- Right wall of a bench chiller that has no separate frame: end panels and deck are held by the side walls.
- Datum: cabinet's middle at bench level; x right seen from the rear, y forward, z up, in mm. Outer faces: x 106, y ±244.
- End panels lie on the end faces and reach x 77.5. M4 at x 68: rear z 28, 403, 528; front z 28, 228, 275, 528.
- Deck: underside z 558, inner corner radius 12.1; M3 at y ±180, z 549.5.
- Floor: underside z 20; M4 from below at x 94, y -205, -175, 155, 212.
- Air grille, flush and removable: 298.4 wide about y -10, top z 295.2; 4 mm pins rise from it at x 96, y -110 and 90.
- Drain cock at y -180, z 275: 16 mm shank, flats 14 apart. Its barb ends 32 below the axis and takes a 100 N pull.
- Shelf's front corner hangs on an M4 stud at x 68, z 252.
- The chiller runs on 110 V mains, so the wall is earthed: an M4 stud points up at x 96, y -10, z 296, just above the grille. Its lug needs bare metal.
- 1,000 a year.

This wall has to be frame and skin at once. It is one piece of 1.2 mm DC01, punched, bent and powder coated.

- **Returns.** The sheet runs round both corners at 12 mm radius and ends at x 61. Each end panel therefore laps 16.5 mm of it, and clinch nuts at x 68 take the screws.
- **Lips.** A 17 mm lip at the top supports the deck. Lips of the same width at the bottom go under the floor and take its screws in 5 mm holes.
- **Grille opening.** It is 300 mm wide and reaches z 296, which leaves about 0.8 mm round the grille. It cuts through the wall's lower edge, so its sides have 9 mm lips to stiffen them. The 17 mm lip above has 4.5 mm holes for the pins.
- **Earth.** The same lip has a 4 mm hole midway between the pins, for the clinched earth stud. The lug's seat is masked from the powder coat, which would insulate it.
- **Drain cock.** A pull on the barb twists the cock with 100 × 32 = 3.2 N·m. A round hole would leave that to the nut's friction; a 14.5 × 16.5 mm hole holds the flats.

CAD program (FreeCAD, mm):

```python
"""Right side."""

import math

import FreeCAD as App
import Part
from FreeCAD import Vector

X, Y, Z = Vector(1, 0, 0), Vector(0, 1, 0), Vector(0, 0, 1)
BOTH = (-1, 1)
WIDTH, DEPTH, HEIGHT, CORNER_R = 212, 488, 559, 12
FOOT_H = 20
PANEL_SCREW_X = 68
PANEL_SCREW_Z = (28, 403, 528)
HATCH_W, HATCH_Y, HATCH_TOP = 300, -10, 296  # opening for the side grille
INTAKE_SCREW_Z = (28, 228)
FRONT_SCREW_Z = (275, 528)
SHEET = 1.2
STAINLESS = 1
LIP = 17
EDGE_LIP = 9
RELIEF = 1.5
RETURN_X, LIP_END_Y, HATCH_LIP_Z = 61, 218, (50, 275)  # where the flanges end
LIP_SCREW_X, SIDE_SCREW_Y, HATCH_PIN_Y = 94, (-205, -175, 155, 212), 100  # fixings from below
LIP_STUD_X, CLINCH = 96, {3: 4.2, 4: 5.4}  # clinch nuts' hole
CLEAR = {3: 4, 4: 5}
HOLE_PLAY = 0.5
SHELF_Z = 240
SHELF_STUD_H = 12
SIDE_X, END_Y = WIDTH / 2, DEPTH / 2
SKIRT_Z = FOOT_H - SHEET
TOP_Z = HEIGHT - STAINLESS
RIM_SCREW_Y = 180
RIM_SCREW_Z = 549.5
PORT_THREAD = 16
COCK = Vector(SIDE_X, -180, 275)  # drain cock's axis at the outer face
COCK_FLATS = 14
SIDE_SCREWS = [Vector(LIP_SCREW_X, y, FOOT_H) for y in SIDE_SCREW_Y]
SHELF_STUD = Vector(PANEL_SCREW_X, END_Y, SHELF_Z + SHELF_STUD_H)
PANEL_SCREWS = [Vector(PANEL_SCREW_X, j * END_Y, z)
                for j, heights in ((-1, PANEL_SCREW_Z), (1, FRONT_SCREW_Z), (1, INTAKE_SCREW_Z)) for z in heights]
EARTH = Vector(LIP_STUD_X, HATCH_Y, HATCH_TOP)


def rounded_block(inset, height):
    """Block from the returns' ends to the side, with its two outer corners rounded."""
    x = SIDE_X - inset
    block = Part.makeBox(x - RETURN_X, DEPTH - 2 * inset, height, Vector(RETURN_X, inset - END_Y, SKIRT_Z))
    corners = [e for e in block.Edges
               if abs(e.CenterOfMass.x - x) < 0.001 and abs(e.CenterOfMass.y) > 1]
    return block.makeFillet(CORNER_R - inset, corners)


def flange(side, at, out, up, length, height):
    """Right-angle flange with bend reliefs; `at` is the middle of its outside corner."""
    t = r = SHEET
    bend, reach = r + t, r + 1.5 * t
    place = App.Placement(at, App.Rotation(out, up, out.cross(up), "XYZ")).toMatrix()
    gap = Part.makeBox(reach, t, length + 2 * RELIEF, Vector(-reach, 0, -length / 2 - RELIEF))

    def point(x, y):
        return Vector(x, y, -length / 2)

    def arc_middle(radius):
        return point(-bend + radius * math.sqrt(0.5), bend - radius * math.sqrt(0.5))

    outline = [
        Part.LineSegment(point(-reach, 0), point(-bend, 0)),
        Part.Arc(point(-bend, 0), arc_middle(bend), point(0, bend)),
        Part.LineSegment(point(0, bend), point(0, height)),
        Part.LineSegment(point(0, height), point(-t, height)),
        Part.LineSegment(point(-t, height), point(-t, bend)),
        Part.Arc(point(-t, bend), arc_middle(r), point(-bend, t)),
        Part.LineSegment(point(-bend, t), point(-reach, t)),
        Part.LineSegment(point(-reach, t), point(-reach, 0)),
    ]
    section = Part.Face(Part.Wire([line.toShape() for line in outline]))
    lip = section.extrude(Vector(0, 0, length))
    return side.cut(gap.transformed(place)).fuse(lip.transformed(place)).removeSplitter()


def pierce(side, points, way, d):
    """Holes that enter a sheet at the points."""
    return side.cut([Part.makeCylinder(d / 2, SHEET + 1, p, way) for p in points])


def side_panel():
    low, high = HATCH_LIP_Z
    height = TOP_Z - 2.5 * SHEET - SKIRT_Z
    side = rounded_block(0, height).cut(rounded_block(SHEET, height))
    side = side.cut(Part.makeBox(LIP, HATCH_W, HATCH_TOP, Vector(SIDE_X - LIP / 2, HATCH_Y - HATCH_W / 2, 0)))
    side = flange(side, Vector(SIDE_X, 0, TOP_Z), Z, -X, 2 * LIP_END_Y, LIP)
    side = flange(side, Vector(SIDE_X, HATCH_Y, HATCH_TOP), -Z, -X, HATCH_W - 2 * RELIEF, LIP)
    for j in BOTH:
        edge = HATCH_Y + j * HATCH_W / 2
        side = flange(side, Vector(SIDE_X, edge, (low + high) / 2), Y * -j, -X, high - low, EDGE_LIP)
        side = flange(side, Vector(SIDE_X, (edge + j * LIP_END_Y) / 2, SKIRT_Z), -Z, -X, LIP_END_Y - abs(edge), LIP)
        side = pierce(side, [Vector(LIP_STUD_X, HATCH_Y + j * HATCH_PIN_Y, HATCH_TOP)], Z, 4 + HOLE_PLAY)
        side = pierce(side, [p for p in PANEL_SCREWS if p.y * j > 0], Y * -j, CLINCH[4])
        side = pierce(side, [Vector(SIDE_X, j * RIM_SCREW_Y, RIM_SCREW_Z)], -X, CLINCH[3])
    side = pierce(side, SIDE_SCREWS, -Z, CLEAR[4])
    side = pierce(side, [SHELF_STUD], -Y, 4)
    return pierce(side, [EARTH], Z, 4)


# keys the drain cock's flats
cock_size = Vector(4 * SHEET, COCK_FLATS + HOLE_PLAY, PORT_THREAD + HOLE_PLAY)
cock_hole = Part.makeBox(cock_size.x, cock_size.y, cock_size.z, COCK - cock_size * 0.5)

result = side_panel().cut(cock_hole)
Part.show(result)
```
